- Closes the drive end of a servo motor, carries its front bearing and bolts the motor to the machine. Datum: mounting face and shaft axis.
- Machine: 130 mm square flange, pilot 110 h7 reaching 6 mm forward, four M8 bolts on a 145 mm circle at 45°.
- Bearing 30 x 62 x 16, from 0 to 16 mm behind the face. A steel ring 82 mm across and 2 mm thick closes on its rear, with four M4 screws on a 71 mm circle at 45°.
- A 38.6 mm circlip goes on the shaft from the front. An optional oil seal, 45 mm outside, goes in after it and sits in front of it.
- Motor frame: joint face at 18.5 mm, bore 120.13 mm as assembled, 4.5 mm deep to the stator core. Four M5 x 25 bolts with 1.6 mm washers come from the front at (-32.5, 59), as seen from the rear, and its quarter turns.
- Coil ends fill radii 42 to 56 mm, forward to 11.3 mm.
- Loads: 1390 N radial and 480 N axial at the bearing, 28.7 N m. 95 °C, coolant outside.
- 30,000 a year.

The flange takes the machine's bolts, so I make it solid and 12 mm thick. That is too thick for a pressure die, so the bracket is A356 poured by gravity, then turned on both sides.

Behind the pilot a 4 mm web joins flange and bearing hub, stiffened by four ribs in the front recess. The room behind the web takes the coil ends.

The bearing seat is 61.975 mm. At 95 °C aluminium grows 62 x 9.5e-6 x 75 = 0.044 mm more than the ring, so the press fit is lost. The seat is therefore only 15.75 mm deep: the ring stands 0.25 mm proud and the steel ring clamps it. In front of it a 45 mm bore lets the circlip through.

The spigot is 120.09 mm, 0.04 under the frame's bore, with a groove for a 1.5 mm O-ring. Notches 8 mm deep in the flange's edge sink the M5 heads, which need 5 + 1.6 = 6.6 mm with their washers.

CAD program (CadQuery, mm):

```python
"""Front bracket. z runs from the mounting face to the rear, y is up."""

import math
import cadquery as cq

FRONT_STOCK = 1
DRAFT = 1.5  # outside
CORE_DRAFT = 3  # inside
DEEP_DRAFT = 2  # in deep cores and bores
BLEND = 1  # where a round wall stands on a plate
M4_TAP = (4, 0.7, 9.5, 11.5)
CLEAR = {2.5: 2.9, 3: 3.4, 4: 4.5, 5: 5.5}
FLANGE, FLANGE_R, FLANGE_T = 130, 22, 12
PILOT_D, PILOT_H, PILOT_BORE = 109.98, 6, 102
MOUNT_PCD, MOUNT_D = 145, 9
NOTCH_W, NOTCH_DEPTH = 12, 8
FRAME_Z = 18.5
FRAME_R = 63.5
RIB_AT, RIB_W, RIB_TOP = 32.5, 11, 64.5
BOLT_AT = (-RIB_AT, 59)
FRAME_STEP_BORE = 120
REGISTER_GROWTH = 0.13  # the frame is shrunk on the stator, which opens its end by this much, and the spigot is turned to suit
LEAD_IN = 0.5
SPIGOT_L, SPIGOT_PLAY = 4.2, 0.04
ORING_LAND = 0.8
ORING_GROOVE_W = 2.1
ORING_GROOVE_DEPTH = 1.15
FRONT_BEARING = (30, 62, 16, 40.4)  # 6206: bore, outside, width, inner ring's shoulder
SEAL_BORE, SEAL_RELIEF_D, SEAL_RELIEF = 45, 55, 0.5  # seat of the optional oil seal
FRONT_NOSE, FRONT_HUB_R = 5, 35.5
FRONT_WEB_Z, FRONT_WEB_T, FRONT_ROOM_R = 3, 4, 57.4
FRONT_RIB_W, FRONT_RIB_H = 4, 5
RETAINER_D = 82
RETAINER_PCD = 71
RETAINER_BOSS_D = 9
FRONT_SEAT_D = FRONT_BEARING[1] - 0.025  # N6
FRONT_SEAT_L = FRONT_BEARING[2] - 0.25  # within 0.02; a ring of 16 +0/-0.12 stands 0.11 to 0.27 proud, and the retainer clamps it with 1.9 kN or more


def lean(height, angle):
    return height * math.tan(math.radians(angle))


def polar(radius, angle):
    return radius * math.cos(math.radians(angle)), radius * math.sin(math.radians(angle))


def turned(point, angle):
    c, s = polar(1, angle)
    return point[0] * c - point[1] * s, point[0] * s + point[1] * c


def pinwheel(point):
    return [turned(point, 90 * side) for side in range(4)]


def on_four_sides(body):
    """The body, repeated at every quarter turn about the axis."""
    pair = body.union(body.rotate((0, 0, 0), (0, 0, 1), 180))
    return pair.union(pair.rotate((0, 0, 0), (0, 0, 1), 90))


def rounded_rect(width, height, corner):
    return cq.Sketch().rect(width, height).vertices().fillet(corner).reset()


def half_section(*points):
    """A half section revolved about the axis; points are (radius, z) or (radius, z, corner radius)."""
    outline = [p[:2] for p in points]
    section = cq.Sketch().polygon(outline + outline[:1])
    for r, z, corner in (p for p in points if len(p) == 3):
        section = section.vertices(cq.selectors.NearestToPointSelector((r, z, 0))).fillet(corner).reset()
    return cq.Workplane("XZ").placeSketch(section).revolve(360, (0, 0, 0), (0, 1, 0))


def foot(radius, z):
    """The first points of a round body that rises from the plate at z, with a blend at its root."""
    return [(0, z - BLEND), (radius + 1.1 * BLEND, z - BLEND), (radius + 1.1 * BLEND, z), (radius, z, BLEND)]


def spigot_contour(bore, face, way):
    """A spigot with its O-ring groove, from its end to the joint face."""
    register = bore + REGISTER_GROWTH
    r, root = (register - SPIGOT_PLAY) / 2, register / 2 - ORING_GROOVE_DEPTH
    far = ORING_LAND + ORING_GROOVE_W
    steps = [(r - LEAD_IN, SPIGOT_L), (r, SPIGOT_L - LEAD_IN), (r, far), (root, far), (root, ORING_LAND), (r, ORING_LAND), (r, 0)]
    return [(radius, face + way * z) for radius, z in steps]


def blocks(height):
    """The frame's ribs and fin groups as solid blocks, as the bracket repeats them behind its flange."""
    grow = lean(height, DRAFT)
    outline = rounded_rect(RIB_W + 2 * grow, 2 * RIB_W, 1)
    y = RIB_TOP + grow - RIB_W
    left, right = (
        cq.Workplane("XY", origin=(x, y, FLANGE_T)).placeSketch(outline).extrude(height, taper=DRAFT)
        for x in (-RIB_AT, RIB_AT)
    )
    return on_four_sides(left.union(right))


FRONT_END = FRAME_Z + SPIGOT_L
FRONT_SEAT = [(FRONT_SEAT_D / 2 + LEAD_IN, FRONT_SEAT_L), (FRONT_SEAT_D / 2, FRONT_SEAT_L - LEAD_IN), (FRONT_SEAT_D / 2, 0),
              (SEAL_RELIEF_D / 2, 0), (SEAL_RELIEF_D / 2 - SEAL_RELIEF, -SEAL_RELIEF), (SEAL_BORE / 2, -SEAL_RELIEF), (SEAL_BORE / 2, -FRONT_NOSE - 1)]
PILOT = [(PILOT_D / 2 - LEAD_IN - 1, -PILOT_H - 1), (PILOT_D / 2, -PILOT_H + LEAD_IN), (PILOT_D / 2, 0)]
MOUNT_HOLES = pinwheel(polar(MOUNT_PCD / 2, 45))
RETAINER_HOLES = pinwheel(polar(RETAINER_PCD / 2, 45))
BOLT_HOLES = pinwheel(BOLT_AT)
SWING_R = 85  # clears every corner


def front_casting():
    """The front bracket as it leaves the die, which parts at the back of the flange."""
    # Poured by gravity, since the solid flange is too thick for a pressure die
    floor, top, seat_top = FRONT_WEB_Z + FRONT_WEB_T, FRONT_END + FRONT_STOCK, FRONT_BEARING[2] + FRONT_STOCK
    seat_r, spigot_r = FRONT_BEARING[1] / 2 - FRONT_STOCK, FRAME_STEP_BORE / 2 + FRONT_STOCK
    casting = (
        cq.Workplane("XY", origin=(0, 0, FLANGE_T))
        .placeSketch(rounded_rect(FLANGE, FLANGE, FLANGE_R))
        .extrude(-FLANGE_T - FRONT_STOCK, taper=DRAFT)
    )
    skirt = FRAME_Z + FRONT_STOCK - FLANGE_T
    casting = (
        casting.union(blocks(skirt))
        .union(half_section(*foot(FRAME_R + lean(skirt, DRAFT), FLANGE_T), (FRAME_R, FLANGE_T + skirt), (0, FLANGE_T + skirt)))
        .union(half_section((0, FLANGE_T), (spigot_r + lean(top - FLANGE_T, DRAFT), FLANGE_T), (spigot_r, top), (0, top)))
        .union(half_section((0, 0), (PILOT_D / 2 + FRONT_STOCK + lean(PILOT_H, CORE_DRAFT), 0), (PILOT_D / 2 + FRONT_STOCK, -PILOT_H), (0, -PILOT_H)))
    )
    # the recess inside the pilot, round the nose
    deep = lean(FRONT_WEB_Z + PILOT_H, CORE_DRAFT)
    casting = casting.cut(half_section((0, -PILOT_H), (PILOT_BORE / 2, -PILOT_H), (PILOT_BORE / 2 - deep, FRONT_WEB_Z, 2), (FRONT_HUB_R, FRONT_WEB_Z, 2),
                                       (FRONT_HUB_R - deep, -FRONT_NOSE, 1.5), (0, -FRONT_NOSE)))
    rib = (
        cq.Workplane("XY", origin=((FRONT_HUB_R + PILOT_BORE / 2) / 2, 0, FRONT_WEB_Z))
        .rect(PILOT_BORE / 2 - FRONT_HUB_R + 4, FRONT_RIB_W)
        .extrude(-FRONT_RIB_H, taper=CORE_DRAFT)
    )
    casting = casting.union(on_four_sides(rib))
    # the room for the coil ends, round the bearing's hub
    casting = casting.cut(half_section((0, top), (FRONT_ROOM_R, top), (FRONT_ROOM_R - lean(top - floor, CORE_DRAFT), floor, 2),
                                       (FRONT_HUB_R + lean(seat_top - floor, CORE_DRAFT), floor, 2), (FRONT_HUB_R, seat_top), (0, seat_top)))
    bosses = (
        cq.Workplane("XY", origin=(0, 0, seat_top))
        .pushPoints(RETAINER_HOLES)
        .circle(RETAINER_BOSS_D / 2)
        .extrude(floor - seat_top, taper=-CORE_DRAFT)
    )
    casting = casting.union(bosses)
    casting = casting.cut(half_section((0, seat_top), (seat_r, seat_top), (seat_r - lean(seat_top, DEEP_DRAFT), FRONT_STOCK, 1), (SEAL_BORE / 2 - FRONT_STOCK, FRONT_STOCK),
                                       (SEAL_BORE / 2 - FRONT_STOCK - lean(FRONT_NOSE, CORE_DRAFT), -FRONT_NOSE), (0, -FRONT_NOSE)))
    # notches for the heads of the frame bolts, and cored mounting holes
    notch = (
        cq.Workplane("XY", origin=(BOLT_AT[0], BOLT_AT[1] - NOTCH_W / 2 + 1 + NOTCH_W, NOTCH_DEPTH))
        .placeSketch(rounded_rect(NOTCH_W - 1, 2 * NOTCH_W, NOTCH_W / 2 - 1))
        .extrude(-NOTCH_DEPTH - FRONT_STOCK, taper=-CORE_DRAFT)
    )
    cores = (
        cq.Workplane("XY", origin=(0, 0, -FRONT_STOCK))
        .pushPoints(MOUNT_HOLES)
        .circle(MOUNT_D / 2 - FRONT_STOCK)
        .extrude(FLANGE_T + FRONT_STOCK, taper=CORE_DRAFT)
    )
    return casting.cut(on_four_sides(notch)).cut(cores)


thread, pitch, length, depth = M4_TAP

bracket = (
    front_casting()
    .cut(half_section((0, FRONT_END), *spigot_contour(FRAME_STEP_BORE, FRAME_Z, 1), (SWING_R, FRAME_Z), (SWING_R, FRONT_END + 2), (0, FRONT_END + 2)))
    .cut(half_section((0, FRONT_END), (RETAINER_D / 2, FRONT_END), (RETAINER_D / 2, FRONT_SEAT_L), *FRONT_SEAT, (0, FRONT_SEAT[-1][1])))
    .cut(half_section(*PILOT, (SWING_R, 0), (SWING_R, PILOT[0][1])))
    .copyWorkplane(cq.Workplane("XY", origin=(0, 0, FRONT_END)))
    .pushPoints(MOUNT_HOLES)
    .hole(MOUNT_D)
    .copyWorkplane(cq.Workplane("XY", origin=(0, 0, FRONT_END)))
    .pushPoints(BOLT_HOLES)
    .hole(CLEAR[5])
    .copyWorkplane(cq.Workplane("XY", origin=(0, 0, FRONT_SEAT_L)))
    .pushPoints(RETAINER_HOLES)
    .cboreHole(thread - pitch, thread, length, depth)
)

result = bracket
```
